- Job: front half of a toy robot's conical chest. It closes on the rear half and traps arms, drums and neck post between them.
- Datum: x from the middle, y = 0 on the seam with the rear half, front at -y, z from the paper; mm.
- Rear half: 2 mm tapping screws from behind at x ±21.9, z 26. Its screw wells, 6.2 across, reach 1 mm past the seam and take the tips of this half's posts in a 4.35 bore.
- Base below: joint at z 15.4 at the sides, climbing 0.11 per mm forward, with a notch in front whose floor is at z 16.5 and 15.4 wide; screw from below at (-9.6, -20.9), seat z 18.6.
- Shoulder studs: ball centres at x ±28, z 46.9, axes rising 22° outward. A 4.8 square shank passes the wall; collar face 5.9 and flange face 8.4 from the ball's centre, flange 8 across.
- Drum tongues: neck 7 wide, 2 thick, from z 21.2, at both sides.
- Neck post: foot plate 18 x 24 x 1.6, underside z 44.6.
- Neck: 31.2 across, sinks to z 47.6.
- Inside: circuit board to x ±16.5, y -13.4, at z 39.
- Drops from 850 mm; 100,000 a year.

Everything trapped here is laid in from the seam, so every seat opens toward y = 0: half a square hole for each stud, half a slot for each drum tongue, and two channels with 0.9 mm walls for the post's foot. The assembler fills this half like a tray, and the rear half locks it all with two screws.

It is moulded in ABS with a 1.4 mm wall, which the raised V thickens to 2.1 mm. The shell narrows by 0.1% per mm from the seam, about 1.6° at its widest, so it leaves a two-plate tool. One slide is needed as well, from below, for the screw hole and the hollow between its lug and the wall.

The face is the chest, where sink marks would show. The screw posts are therefore cored 12 mm deep, and the lug for the base's screw meets the wall only through 0.8 mm ribs. A raised V, 0.7 mm proud, carries a recessed badge ring and a tick.

The part in FreeCAD (millimetres):

```python
"""Torso front."""

import math
import FreeCAD as App
import Part
from FreeCAD import Vector

FRONT, REAR = -1, 1
BOTH = (1, -1)
DRAFT, PILOT_DRAFT = 0.75, 0.6  # degrees, on ribs and posts, and in blind holes
LEAN = 0.001  # a half shell shrinks by this share for each mm from its seam: its draft
PLAY = 0.2  # running fit between mouldings
PILOT_D = 1.6
BOSS_D = 4.2
NECK_D = 31.2
NECK_LOW = 48.6
NECK_TRAVEL = 1
COLLAR_BORE, COLLAR_FLOOR = NECK_D + 0.5, NECK_LOW - NECK_TRAVEL - PLAY  # the neck's skirt runs clear of the collar
FOOT_Z, FOOT_T, FOOT_W, FOOT_L = 44.6, 1.6, 18, 24  # the post's foot lies in two channels of each torso half
CHANNEL_X, CHANNEL_WALL = 6.5, 0.9
SPRING_Z = FOOT_Z + FOOT_T
TORSO_ROWS = [(14, 27.9, 28.9, 32.8, 2.15), (20, 27.7, 28.2, 31.9, 2.15), (26, 27.2, 26.6, 29.7, 2.15), (32, 26.2, 24.6, 27, 2.15),
              (38, 24.7, 22.4, 23.9, 2.15), (44, 22.6, 19.9, 20.7, 2.15), (50, 19.9, 17.2, 17.5, 2.1), (56, 16.9, 14.3, 14.3, 2.1)]
BODY_WALL = 1.4
SEAM_Z, SEAM_RISE = 15.4, {FRONT: 0.11, REAR: 0.04}  # the seam climbs from the sides
NOTCH_Z, NOTCH_X, NOTCH_TOP_X = 16.5, 7.7, 11
COLLAR_Z, COLLAR_DIP, COLLAR_Y, COLLAR_LIP_R = 52.9, 3.9, 17, 0.7
BIB_H, BIB_TIP_Z, BIB_TIP_R, BIB_TOP_X, BIB_BEVEL = 0.7, 26.4, 7, 17.4, 0.9
BADGE_Z, BADGE_D, BADGE_RING_D, BADGE_DEPTH, BADGE_BEVEL, TICK_Z, TICK_W = 38.2, 9.3, 10.9, 0.5, 0.42, 29.6, 0.7
HUB_Z, HUB_X, HUB_FACE_R, HUB_R = 19.3, 29.3, 10.8, 16.2
TORSO_SCREWS = [(21.9, 26), (-21.9, 26)]  # x, z
BASE_SCREWS = {FRONT: (-9.6, -20.9), REAR: (-7.4, 24.6)}  # x, y
LUG_Z, LUG_H, RIB_T = 18.6, 5.4, 0.8  # a rib behind a face that shows is 0.6 of the wall
TONGUES = [(12.1, 3.2, 27.55), (21.2, 2, 27.65)]  # one in the base's wall and one in the torso's: z, thickness, x of the wall's inside
TONGUE_NECK = 7
TONGUE_END = 25.6
SHOULDER_X, SHOULDER_Z, STUD_TILT = 28, 46.9, 22
STUD_COLLAR_D = 6.4
STUD_FLANGE_D = 8
STUD_KEY = 4.8
STUD_SEAT = 5.9
STUD_FLANGE = 8.4
STUD_END = 9.8


def outline(*points):
    """A flat face through points (x, y); a third number rounds that corner."""
    stops = []
    for i, point in enumerate(points):
        corner = Vector(*point[:2])
        if len(point) == 2:
            stops.append([corner])
            continue
        r = point[2]
        before = (Vector(*points[i - 1][:2]) - corner).normalize()
        after = (Vector(*points[(i + 1) % len(points)][:2]) - corner).normalize()
        half = before.getAngle(after) / 2
        middle = (before + after).normalize()
        stops.append([corner + before * (r / math.tan(half)), corner + middle * (r / math.sin(half) - r), corner + after * (r / math.tan(half))])
    edges = []
    for stop, following in zip(stops, stops[1:] + stops[:1]):
        if len(stop) == 3:
            edges.append(Part.Arc(*stop).toShape())
        edges.append(Part.LineSegment(stop[-1], following[0]).toShape())
    return Part.Face(Part.Wire(edges))


def post(tip, root, d, draft=DRAFT):
    """A post, or the pin that forms a hole: d across at its tip, and wider toward its root."""
    way = Vector(*root) - Vector(*tip)
    return Part.makeCone(d / 2, d / 2 + way.Length * math.tan(math.radians(draft)), way.Length, Vector(*tip), way)


def pilot(mouth, end, d=PILOT_D):
    """A blind hole that is d across at its mouth, and has a little draft."""
    return post(end, mouth, d - 2 * (Vector(*end) - Vector(*mouth)).Length * math.tan(math.radians(PILOT_DRAFT)), PILOT_DRAFT)


def rib(xs, ys, zs, toward, draft=DRAFT):
    """A rib or pocket: the box xs, ys, zs at its tip, which points toward "+Y" or the like, and wider at its root."""
    k, spans = "XYZ".index(toward[1]), [sorted(xs), sorted(ys), sorted(zs)]
    # a wedge narrows along y, and a third of a turn about (1, 1, 1) swaps the axes round
    (x1, x2), (y1, y2), (z1, z2) = spans[k - 1], spans[k], spans[(k + 1) % 3]
    more = (y2 - y1) * math.tan(math.radians(draft))
    low, high = (more, 0) if toward[0] == "+" else (0, more)
    wedge = Part.makeWedge(x1 - low, y1, z1 - low, z1 - high, x1 - high, x2 + low, y2, z2 + low, z2 + high, x2 + high)
    return wedge.rotated(Vector(0, 0, 0), Vector(1, 1, 1), 120 * (k - 1))


def oval(degrees, n):
    """A point on the unit superellipse of fullness n."""
    c, s = math.cos(math.radians(degrees)), math.sin(math.radians(degrees))
    r = (abs(c) ** n + abs(s) ** n) ** (-1 / n)
    return r * c, r * s


def spline(points, start, end):
    """A smooth cubic through points at the parameters 0, 1, 2..., with the derivatives start and end."""
    second, last_but_one = points[0] + start * (1 / 3), points[-1] - end * (1 / 3)
    poles = [p * 6 for p in points[1:-1]]
    poles[0] = poles[0] - second * 1.5
    poles[-1] = poles[-1] - last_but_one * 1.5
    n = len(poles)
    diagonal = [3.5] + [4.0] * (n - 2) + [3.5]
    for i in range(1, n):
        poles[i] = poles[i] - poles[i - 1] * (1 / diagonal[i - 1])
        diagonal[i] -= 1 / diagonal[i - 1]
    poles[-1] = poles[-1] * (1 / diagonal[-1])
    for i in reversed(range(n - 1)):
        poles[i] = (poles[i] - poles[i + 1]) * (1 / diagonal[i])
    curve = Part.BSplineCurve()
    curve.buildFromPolesMultsKnots([points[0], second, *poles, last_but_one, points[-1]], [4] + [1] * n + [4], [float(i) for i in range(n + 2)], False, 3)
    return curve.toShape()


def arch(side, z, w, depth, n, past):
    """Half a section, front or rear. It starts a little past the seam, and leans in from there."""
    def spot(u, v):
        y = (depth + past) * v - past
        return Vector(w * u * (1 - LEAN * y), side * y, z)
    points = [spot(*oval(180 * k / 16, n)) for k in range(17)]
    ends = [(spot(u, 0.2 * way) - spot(u, 0)) for u, way in ((1, 1), (-1, -1))]
    return Part.Wire([spline(points, *ends), Part.LineSegment(points[-1], points[0]).toShape()])


def tunic(side, grow=0.0):
    """Half of the torso's smooth form, grown all round."""
    sections = [arch(side, z, w + grow, grow + (front if side == FRONT else rear), n, 1.2 - 0.2 * grow) for z, w, front, rear, n in TORSO_ROWS]
    return Part.makeLoft(sections, True, False, False, 8)


def hub(hand, grow=0.0):
    """The round swelling behind a side drum."""
    profile = outline((17, 0), (HUB_X + grow, 0), (HUB_X + grow, 1.5), (HUB_X - 0.4 + grow, HUB_FACE_R + 0.5 + 0.6 * grow, 2.5 + grow), (24.6 + 0.5 * grow, HUB_R - 0.6 + grow, 6 + grow), (17, HUB_R + 0.4 + grow))
    swelling = profile.revolve(Vector(0, 0, 0), Vector(1, 0, 0), 360)
    swelling.Placement = App.Placement(Vector(0, 0, HUB_Z), App.Rotation(Vector(0, 1, 0), 90 - 90 * hand))
    return swelling


def under_seam():
    """All that lies under the seam between base and torso."""
    points = [(-50, SEAM_Z + 50 * SEAM_RISE[FRONT]), (0, SEAM_Z), (50, SEAM_Z + 50 * SEAM_RISE[REAR]), (50, -20), (-50, -20)]
    wire = Part.makePolygon([Vector(-50, y, z) for y, z in points + points[:1]])
    return Part.Face(wire).extrude(Vector(100, 0, 0))


def notch(grow=0.0):
    """The step of the seam at the front, where the torso reaches down into the base."""
    spread = (NOTCH_TOP_X - NOTCH_X) / 2
    low, x = NOTCH_Z - grow, NOTCH_X + grow / 4
    points = [(-x, low), (x, low), (x + 5 * spread, low + 5), (-x - 5 * spread, low + 5)]
    wire = Part.makePolygon([Vector(u, -20, v) for u, v in points + points[:1]])
    return Part.Face(wire).extrude(Vector(0, -15, 0))


def over_collar(side, drop=0.0):
    """All that lies over the saddle of the collar."""
    top, edge = Vector(-30, -side * 3, COLLAR_Z + 0.1 - drop), Vector(-30, side * 24, COLLAR_Z - 1.8 * COLLAR_DIP - drop)
    saddle = Part.Arc(top, Vector(-30, side * COLLAR_Y, COLLAR_Z - COLLAR_DIP - drop), edge).toShape()
    rest = Part.makePolygon([edge, Vector(-30, edge.y, 60), Vector(-30, top.y, 60), top])
    return Part.Face(Part.Wire([saddle, *rest.Edges])).extrude(Vector(60, 0, 0))


def stud_plane(hand):
    """At the middle of a shoulder ball, with z along the stud into the torso."""
    tilt = math.radians(STUD_TILT)
    turn = App.Rotation(Vector(0, 1, 0), Vector(0, 0, 0), Vector(-hand * math.cos(tilt), 0, -math.sin(tilt)), "ZXY")
    return App.Placement(Vector(hand * SHOULDER_X, 0, SHOULDER_Z), turn)


def past_seam(side):
    """All that lies on the other half's side of the seam."""
    return rib((-60, 60), (0, -side * 40), (-40, 70), "+Z", 0)


def bib():
    """The V of the chest, as a body along y whose flanks lean in toward the front."""
    def section(y, grow):
        r = BIB_TIP_R + grow
        middle = Vector(0, y, BIB_TIP_Z + BIB_TIP_R)
        flank = Vector(math.cos(math.radians(29)), 0, -math.sin(math.radians(29)))
        right = [middle + flank * r, Vector(12.6 + grow, y, 41.5), Vector(BIB_TOP_X + grow + 1, y, COLLAR_Z + 4)]
        left = [Vector(-p.x, p.y, p.z) for p in right]
        curves = [Part.Arc(left[0], middle - Vector(0, 0, r), right[0]), Part.Arc(*right), Part.LineSegment(right[2], left[2]), Part.Arc(*left[::-1])]
        return Part.Wire([curve.toShape() for curve in curves])
    return Part.makeLoft([section(-1, 1.1), section(-32, -0.3)], True, True)


def chest_plate():
    """The raised V with its bevelled edge, the bevelled ring round the badge, and the tick under it."""
    floor = tunic(FRONT, BIB_H - BADGE_DEPTH)
    plate = tunic(FRONT, BIB_H).common(bib())
    face = max(plate.Faces, key=lambda f: f.Area)
    plate = plate.makeChamfer(BIB_BEVEL, [edge for edge in face.Edges if edge.CenterOfMass.z < COLLAR_Z])

    ring = Part.makeCylinder(BADGE_RING_D / 2, 12).cut(Part.makeCylinder(BADGE_D / 2, 12))
    ring.Placement = App.Placement(Vector(0, -18, BADGE_Z), App.Rotation(Vector(1, 0, 0), 90))
    # each rim of the ring becomes a single edge
    unified = Part.ShapeUpgrade.UnifySameDomain(plate.cut(ring.cut(floor)), True, True, True)
    unified.build()
    plate = unified.shape()

    def on_rim(vertex):
        near = math.hypot(vertex.X, vertex.Z - BADGE_Z) < BADGE_RING_D / 2 + 0.01
        return near and floor.distToShape(vertex)[0] > BADGE_DEPTH / 2
    plate = plate.makeChamfer(BADGE_BEVEL, [edge for edge in plate.Edges if edge.Vertexes and all(on_rim(v) for v in edge.Vertexes)])

    r = TICK_W / 2
    low, high = TICK_Z + r, TICK_Z + 4 - r
    slot = Part.Wire([
        Part.LineSegment(Vector(r, -18, low), Vector(r, -18, high)).toShape(),
        Part.Arc(Vector(r, -18, high), Vector(0, -18, high + r), Vector(-r, -18, high)).toShape(),
        Part.LineSegment(Vector(-r, -18, high), Vector(-r, -18, low)).toShape(),
        Part.Arc(Vector(-r, -18, low), Vector(0, -18, low - r), Vector(r, -18, low)).toShape(),
    ])
    tick = Part.Face(slot).extrude(Vector(0, -12, 0))
    return plate.cut(tick.cut(tunic(FRONT, BIB_H - BADGE_DEPTH + 0.1)))


def collared(body, side):
    """Cut down to the saddle of the collar, with its lip rounded."""
    cut = body.cut(over_collar(side)).Solids[0]
    rim = [edge for edge in cut.Edges if edge.CenterOfMass.z > COLLAR_Z - 2 * COLLAR_DIP]
    return cut.makeFillet(COLLAR_LIP_R, [max(rim, key=lambda edge: side * edge.CenterOfMass.y)])


def tongue_slot(side, hand):
    """The way for a drum's upper tongue, through the torso's seam."""
    (z, t, _), y = TONGUES[1], TONGUE_NECK / 2 + 0.05
    return rib((hand * (TONGUE_END + 0.5), hand * (HUB_X + 2)), (-side, side * y), (z - 0.1, z + t + 0.1), "-Y" if side == FRONT else "+Y", 3)


def lug_pocket(side):
    """The hollow between the lug for the base's screw and the wall, so that only thin ribs meet the wall."""
    (x, y), half = BASE_SCREWS[side], BOSS_D / 2 - RIB_T
    return rib((x - half, x + half), (y + side * (BOSS_D / 2 - 0.2), side * 36), (0, LUG_Z + LUG_H - RIB_T), "+Z", 0.5)


def channel(side, hand):
    """One of the channels that take the foot of the neck's post. They grip its end, and open toward the seam."""
    inward, outward = ("+Y", "-Y")[::-side]
    edge, slot = FOOT_W / 2 + 0.03, (FOOT_Z - 0.02, SPRING_Z + 0.02)
    block = rib((hand * CHANNEL_X, hand * (edge + CHANNEL_WALL + 0.1)), (0, side * 24), (FOOT_Z - CHANNEL_WALL - 0.1, SPRING_Z + CHANNEL_WALL + 0.1), inward, 0.5)
    block = block.cut(rib((0, hand * edge), (-side, side * (FOOT_L / 2 + 0.05)), slot, outward, 0.5))
    return block.cut(rib((hand * (CHANNEL_X + CHANNEL_WALL), hand * (edge - 0.2)), (0, side * 24), (FOOT_Z + 0.15, SPRING_Z - 0.15), outward, 0.5))


def torso_outside(side):
    """Half of the torso, solid, with the holes for neck, shoulders and drums."""
    lug_x, lug_y = BASE_SCREWS[side]
    torso = collared(tunic(side), side)
    torso = torso.fuse([hub(hand) for hand in BOTH])
    seat = post((0, 0, STUD_SEAT + 0.05), (0, 0, STUD_SEAT + 1.2), STUD_COLLAR_D + 1, 25)
    torso = torso.fuse([seat.transformed(stud_plane(hand).toMatrix()) for hand in BOTH])  # the studs' collars lie on these
    if side == FRONT:
        torso = torso.fuse(collared(chest_plate(), side))
    torso = torso.removeSplitter()
    torso = torso.cut(past_seam(side))
    torso = torso.cut(under_seam().cut(notch(-0.1)))
    holes = [Part.makeCylinder(COLLAR_BORE / 2, 60 - COLLAR_FLOOR, Vector(0, 0, COLLAR_FLOOR))]
    holes.append(pilot((lug_x, lug_y, LUG_Z - 0.5), (lug_x, lug_y, LUG_Z + LUG_H + 0.5)))
    across = STUD_KEY + 0.1
    key = Part.makeBox(across, across, STUD_END - STUD_SEAT, Vector(-across / 2, -across / 2, STUD_SEAT - 0.5))
    for hand in BOTH:
        holes.append(tongue_slot(side, hand))
        holes.append(key.transformed(stud_plane(hand).toMatrix()))
    return torso.cut(holes)


def torso_room(side, posts):
    """The room in half of the torso, less all that stands in it."""
    inward = "+Y" if side == FRONT else "-Y"
    lug_x, lug_y = BASE_SCREWS[side]
    room = tunic(side, -BODY_WALL).fuse([hub(hand, -BODY_WALL) for hand in BOTH]).removeSplitter()
    room = room.cut(over_collar(side, BODY_WALL))
    standing = [channel(side, hand) for hand in BOTH]
    lug = rib((lug_x - BOSS_D / 2, lug_x + BOSS_D / 2), (lug_y - side * BOSS_D / 2, side * 34), (LUG_Z, LUG_Z + LUG_H), inward, 0.5)
    standing.append(lug.cut(lug_pocket(side)))  # the lug for the base's screw
    for hand in BOTH:  # seats of the shoulder studs
        seat = rib((0, side * 14), (-STUD_FLANGE_D / 2 - 0.4, STUD_FLANGE_D / 2 + 0.4), (STUD_SEAT - 2, STUD_FLANGE - 0.05), "+X" if side == FRONT else "-X")
        standing.append(seat.transformed(stud_plane(hand).toMatrix()))
    return room.cut(standing + posts)


front = torso_outside(FRONT)
front = front.cut([pilot((x, 0.2, z), (x, -12.2, z)) for x, z in TORSO_SCREWS])
front = front.cut(torso_room(FRONT, [post((x, 0, z), (x, -26, z), BOSS_D) for x, z in TORSO_SCREWS]))

result = front
Part.show(result)
```
